The carriage of a seam welder runs on two profile rails along the front of a welded steel tube, 100 × 250 mm with 6 mm walls. The tube is too rough to carry them, so this part gives each rail a true seat.

- Rails: 1,720 mm long, 20 mm wide, 160 mm apart, one above the other. M5 screws every 60 mm, the first 30 mm either side of the tube's middle, reach 7 mm behind the seat.
- The rails must lie in one plane and be located in height; the carriage weighs about 35 kg.
- The guide blocks, 44 mm wide, pass 4.5 mm in front of the seat.
- A switch stands 25 mm below the upper rail's axis.
- After welding and straightening, the tube is true only to about 2 mm.
- The mill travels 900 mm, the surface grinder 2 m.
- 40 tubes a year, two rails on each.

The seat has to be cut after welding, because the tube is out of true by up to 2 mm. So each pad begins as 30 × 12 mm S235 flat and carries 3 mm of stock.

Two pads of 840 mm lie end to end under each rail: one length would exceed the mill's 900 mm. They are rough milled on the beam, one end at a time, and all four are then ground in one setting, which brings both rails into one plane. The rail overhangs by 20 mm at each end.

Milling leaves a shoulder 7 mm wide and 3 mm high along the lower edge. With the seats' plane set midway in the tube's 2 mm of error, the raw face would stand 2 to 4 mm above it, so the shoulder is milled down to 3 mm wherever it is higher. The rail rests on it, so the carriage's weight does not hang on screw friction. Its upper edge is ground in the same setting as the seats, because milling one end at a time can leave a step halfway along the rail. The guide blocks clear it by at least 1.5 mm. The shoulder ends 17 mm below the rail's axis, 8 mm short of the switch.

The finished seat is nominally 9 mm thick, and 8 mm where the tube bulges most, enough for the screws' 7 mm. Fourteen M5 threads follow the rail's pitch.

CAD program (FreeCAD, mm):

```python
"""Rail pad. Seats and shoulders are machined on the welded beam. Two lengths lie under each rail, each within the mill's travel"""

import FreeCAD as App
import Part
from FreeCAD import Vector


def row(count, pitch, mid=0):
    return [mid + (k - (count - 1) / 2) * pitch for k in range(count)]


RAIL_PAD, PAD_L, PAD_STOCK, PAD_SHOULDER = (30, 12), 840, 3, 7  # the stock covers the straightened tube's bow and twist
BEAM_FACE = RAIL_PAD[1] - PAD_STOCK
GUIDE_20_WIDTH = 20
RAIL_SCREWS = row(28, 60)

PAD_Z = (-GUIDE_20_WIDTH / 2 - PAD_SHOULDER, RAIL_PAD[0] - GUIDE_20_WIDTH / 2 - PAD_SHOULDER)

pad = Part.makeBox(PAD_L, RAIL_PAD[1], RAIL_PAD[0], Vector(-PAD_L / 2, -PAD_STOCK, PAD_Z[0]))
seat = Part.makeBox(PAD_L, PAD_STOCK, PAD_Z[1] + GUIDE_20_WIDTH / 2, Vector(-PAD_L / 2, -PAD_STOCK, -GUIDE_20_WIDTH / 2))
holes = [
    Part.makeCylinder(5 / 2, BEAM_FACE, Vector(x - PAD_L / 2, 0, 0), Vector(0, 1, 0))
    for x in RAIL_SCREWS if x > 0
]

result = pad.cut(seat).cut(Part.makeCompound(holes))
Part.show(result)
```
